Between the two 0.6 mm steel skins of a switchgear room's outer door, something has to hold them apart, carry shear and keep the inside from sweating. Measured from the door's bottom hinge-side corner, the edging's slots are 50 mm wide over both skins and end at 27 and 1,133 mm across and at 27 and 1,973 mm up. Screws of 5.5 mm for hinges and an earth strap enter from the room side, 48 mm across and 236, 264, 986, 1,014, 1,736, 1,764 and 1,830 mm up, and reach up to 13 mm past the inner skin's face. Gales press on the door with 0.7 kPa; 200 doors are built a year.

A core glued to both skins carries little but shear. Across the 1,105 mm width a gale gives 0.0007 x 1,105 / 2 = 0.39 N per mm of edge, and over 49.4 mm between the skins that is 0.008 MPa. Rigid foam board takes this easily, weighs little and insulates, so the inner skin stays warmer and sweats less.

The board is 48.8 mm thick, which with two 0.6 mm skins fills the 50 mm slot. It is sawn to 1,105 x 1,945 mm, 0.5 mm short of each slot floor, so that the edging can close at its corners.

Seven 6 mm holes give the screw tips room; otherwise they would have to push into solid foam. They are bored right through, so no depth has to be set. The saw and a drill make the whole piece, with no mould.

The part in FreeCAD (millimetres):

```python
"""MV left core.

x runs from the door's hinge-side edge, y up from its mid-height, 1,000 above the bottom corner, and z from the inner skin toward the outer one.
"""

import FreeCAD as App
import Part
from FreeCAD import Vector


def span(size, middle=0):
    return middle - size / 2, middle + size / 2


def row(count, pitch, middle=0):
    return [middle + (k - (count - 1) / 2) * pitch for k in range(count)]


def grid(us, vs):
    return [(u, v) for u in us for v in vs]


TAPPING_CLEAR = 6
PLAY = 0.5  # from each edge of the board to its slot's floor
DEPTH = 2400
CORNER_SHOWN, LAP = 85, 20
LEAF_H = 2000
EDGE_T = 2
BEAD_W = 27
PANEL_T = 50
SKIN_T = 0.6
HINGE_ZS = row(3, 750)
EDGE_SCREW_IN = 48
HINGE_SCREW_ZS = span(28)
STRAP_Z = 830


def drill(shape, points, d):
    box = shape.BoundBox
    holes = [Part.makeCylinder(d / 2, box.ZLength + 2, Vector(x, y, box.ZMin - 1)) for x, y in points]
    return shape.cut(holes)


def block(xs, ys, zs):
    size = [abs(b - a) for a, b in (xs, ys, zs)]
    return Part.makeBox(*size, Vector(min(xs), min(ys), min(zs)))


def hinge_screw_zs():
    return [z + dz for z, dz in grid(HINGE_ZS, HINGE_SCREW_ZS)]


width = DEPTH / 2 - CORNER_SHOWN
right = width + LAP - EDGE_T
core = block((BEAD_W + PLAY, right - PLAY), span(LEAF_H - 2 * (BEAD_W + PLAY)), (0, PANEL_T - 2 * SKIN_T))
core = drill(core, grid([EDGE_SCREW_IN], [*hinge_screw_zs(), STRAP_Z]), TAPPING_CLEAR)

result = core
Part.show(result)
```
